- Two finished cable looms, 14 and 17 mm thick, enter a robot's elbow here. Design the box that stands between the elbow housing and the plate that grips them.
- Datum: the middle of the housing's milled face. The housing has a 40 mm cable hole there and four M5 threads at ±22 and ±29 mm.
- The outer plate is 60 × 74 mm, with holes in line with those threads. Its rubber grommet has a lip of 45 mm diameter that reaches 4 mm into the box.
- The looms' plugs pass one by one through a 40 mm opening. Behind the plate the looms run straight for 48 mm before they branch.
- Customers want two M6 threads on the outer side for accessories.
- Spray, chips and knocks; otherwise only the pull of the cables.
- 1,500 a year.

A straight cable way of 48 mm sets the length: 50 mm between two faced ends. The body is a block of 62 × 76, slightly larger than the plate, so the plate's edge is backed all round.

It is sand cast in A356 without a core. The 40 mm way is simply drilled through, which costs less than placing a core in so small a piece, and leaves 11 mm of wall to take knocks. A recess of 46 mm, 5 deep, makes room for the grommet's lip and still leaves 8.

Four 5.5 mm holes run the full length, so one set of long screws clamps plate and box to the housing, and the box needs no threads for them. The sides draft 1.5° both ways from the middle, and the edges are rounded by 4. The two M6 threads are 10 deep and sit beside the cable way, where they do not break into it.

CAD program (CadQuery, mm):

```python
"""Inlet box. The middle of the housing's milled face lies at (-82, -52, -36); the box runs from there toward -x, and its outer side faces -y."""

import math
import cadquery as cq

DRAFT = 1.5
PITCH = {6: 1}
CLEARANCE = {5: 5.5}

INLET_AT, INLET_FACE, INLET_END = (-52, -36), -82, -132

# The section draws both ways from its parting, every corner rounded
lean = 31 * math.tan(math.radians(DRAFT))
section = (
    cq.Sketch()
    .polygon([
        (-31, -38 + lean), (0, -38), (31, -38 + lean),
        (31, 38 - lean), (0, 38), (-31, 38 - lean),
        (-31, -38 + lean),
    ])
    .vertices()
    .fillet(4)
)

part = (
    cq.Workplane("YZ", origin=(INLET_END, *INLET_AT))
    .placeSketch(section)
    .extrude(INLET_FACE - INLET_END)
    # cable way
    .pushPoints([(0, 0)])
    .circle(40 / 2)
    .cutThruAll()
    # room for the grommet
    .pushPoints([(0, 0)])
    .circle(46 / 2)
    .cutBlind(5)
    # screws
    .rarray(2 * 22, 2 * 29, 2, 2)
    .circle(CLEARANCE[5] / 2)
    .cutThruAll()
)

# accessory holes
d, depth = 6, 10
drill, drill_depth = d - PITCH[d], depth + 2 * PITCH[d]
point = drill / 2 / math.tan(math.radians(59))
accessory_hole = (
    cq.Workplane("XY")
    .polyline([
        (0, -1), (d / 2, -1), (d / 2, depth), (drill / 2, depth),
        (drill / 2, drill_depth), (0, drill_depth + point),
    ])
    .close()
    .revolve(360, (0, 0, 0), (0, 1, 0))
)
for x, z in [(-118, -16), (-118, -56)]:
    part = part.cut(accessory_hole.translate((x, INLET_AT[0] - 31, z)))

result = part
```
